This part joins a drone's tubular rotor arm to its folding hinge. Datum: hinge axis at mid-width; x outward, z up; mm.

- Fork: ears 31.2 apart, a 6 mm hinge pin, a 0.5 washer on each side. Its wall face at x = -6 serves as the stop, both open and folded 80° down.
- Tube: 25 outside, 22 inside. Open, its axis passes 11 above the hinge and rises 7° outward.
- Lock: an 8 mm square bar across the fork, inner face at x = -1, underside at z = 23. It can lift 4, and a ramp under its outer side lets it be pushed up. It must catch the arm by itself.
- Leads: two of 3.5 and one of 1.8, from a 12 mm hole in the wall at z = 11, into the tube. A nylon sleeve, 12 outside, 10 inside and 48 long, is glued into this part round them. They must survive folding.
- Loads, 592 along the tube: 80 N up, 106 N down.
- Outdoors, wet. 800 a year.

Flight thrust should go into solid metal and not into the lock. So the back face rests on the fork wall when the arm is open, and a heel with a 7 mm flat rests there when it is folded. The part is milled from 7075-T6 because its lock teeth are small and highly loaded. It is black anodised against the wet.

The block is 30 mm wide, which leaves 0.2 mm of play with both washers. Two teeth stand behind the lock bar and overlap it by 3 mm. The 106 N load puts 2.6 kN on them and bends them to about 170 MPa. A 2.6 mm radius eases the notch in front.

The tube sits 38 mm deep in a 29 mm sleeve bored 25.1 mm, for bonding. Cross holes of 3.3 mm take a rivet on each side as a back-up. They lie on the neutral axis for thrust.

The leads pass a 12 mm bore, whose nylon sleeve keeps them off its edge and off the rivets' blind ends. Behind it, a 14 mm channel between the teeth gives them room to bend as the arm folds.

CAD program (FreeCAD, mm):

```python
"""Arm root. The origin lies on the tube's axis, 11 above the hinge axis; x runs out along the tube, 7 degrees up from level. The back face stops on the fork when the arm is open, the heel when it is folded. Two teeth stand behind the lock pin."""

import math
import FreeCAD as App
import Part
from FreeCAD import Vector

PIVOT_D = 6
DIHEDRAL, FOLD = 7, 80
STOP = 6  # the fork's wall, which takes the thrust
TUBE_UP = 11
LEAD_BORE = 12
CHANNEL_X, CHANNEL_W, CHANNEL_Z = 2, 14, -6.5  # room for the leads between the stop faces
ROOT_W, ROOT_FACE, ROOT_HEEL, NOTCH_R = 30, 12, 14, 2.6
SLEEVE_D, SLEEVE_END, SOCKET_FLOOR, RIVET_X, RIVET_HOLE = 29, 52, 14, 36, 3.3
LOCK_X = 3
LOCK_UP = 27
LOCK_BAR = 8
LOCK_BITE = 3
SLIP_FIT = 0.1
ARM_D = 25
X = Vector(1, 0, 0)
Y = Vector(0, 1, 0)


def sin(a):
    return math.sin(math.radians(a))


def cos(a):
    return math.cos(math.radians(a))


def tan(a):
    return math.tan(math.radians(a))


def rod(at, way, d, length):
    return Part.makeCylinder(d / 2, length, Vector(*at), way)


def through(at, way, d, reach=60):
    return rod(Vector(*at) - way * reach, way, d, 2 * reach)


def lead_in(at, way, d, size=0.4):
    return Part.makeCone(d / 2 + size, d / 2, size, Vector(*at), way)


def on_root(x, z):
    """A point given level from the pivot, as the arm sees it."""
    return x * cos(DIHEDRAL) + (z - TUBE_UP) * sin(DIHEDRAL), (z - TUBE_UP) * cos(DIHEDRAL) - x * sin(DIHEDRAL)


corner = (-STOP, -STOP * tan(FOLD / 2))
heel = (corner[0] + ROOT_HEEL * sin(FOLD), corner[1] - ROOT_HEEL * cos(FOLD))
half, under = SLEEVE_D / 2 + 1.5, LOCK_UP - LOCK_BAR / 2
tooth, front, crest, floor = LOCK_X - LOCK_BAR / 2 - SLIP_FIT, LOCK_X + LOCK_BAR / 2 + 0.6, under + LOCK_BITE, under - NOTCH_R - SLIP_FIT
notch = [on_root(front, floor), on_root(tooth, floor)]

side = [on_root(*corner), on_root(*heel), (ROOT_FACE, -half), (ROOT_FACE, half), on_root(front, LOCK_UP + 1), *notch,
        on_root(tooth, crest), on_root(1.5 - STOP, crest), on_root(-STOP, crest - 1)]
points = [Vector(x, -ROOT_W / 2, z) for x, z in side]
root = Part.Face(Part.makePolygon(points + points[:1])).extrude(Y * ROOT_W)
for places, r in (([on_root(*corner)], 8), (notch, NOTCH_R)):
    edges = [e for e in root.Edges
             if any(e.CenterOfMass.distanceToPoint(Vector(x, 0, z)) < 0.01 for x, z in places)]
    root = root.makeFillet(r, edges)

channel = Part.makeBox(ROOT_W, CHANNEL_W, ROOT_W, Vector(CHANNEL_X - ROOT_W, -CHANNEL_W / 2, CHANNEL_Z))
channel = channel.makeFillet(3.5, [e for e in channel.Edges if e.BoundBox.XLength > ROOT_W / 2])
root = root.cut(channel)

u, w = on_root(0, 0)
root = root.cut(through((u, 0, w), Y, PIVOT_D))
root = root.cut(lead_in((u, -ROOT_W / 2, w), Y, PIVOT_D))
root = root.fuse(rod((ROOT_FACE, 0, 0), X, SLEEVE_D, SLEEVE_END - ROOT_FACE)).removeSplitter()
root = root.cut(rod((SOCKET_FLOOR, 0, 0), X, ARM_D + SLIP_FIT, SLEEVE_END))
root = root.cut(lead_in((SLEEVE_END, 0, 0), -X, ARM_D + SLIP_FIT))
root = root.cut(through((0, 0, 0), X, LEAD_BORE))
root = root.cut(through((RIVET_X, 0, 0), Y, RIVET_HOLE))

result = root.removeSplitter()
Part.show(result)
```
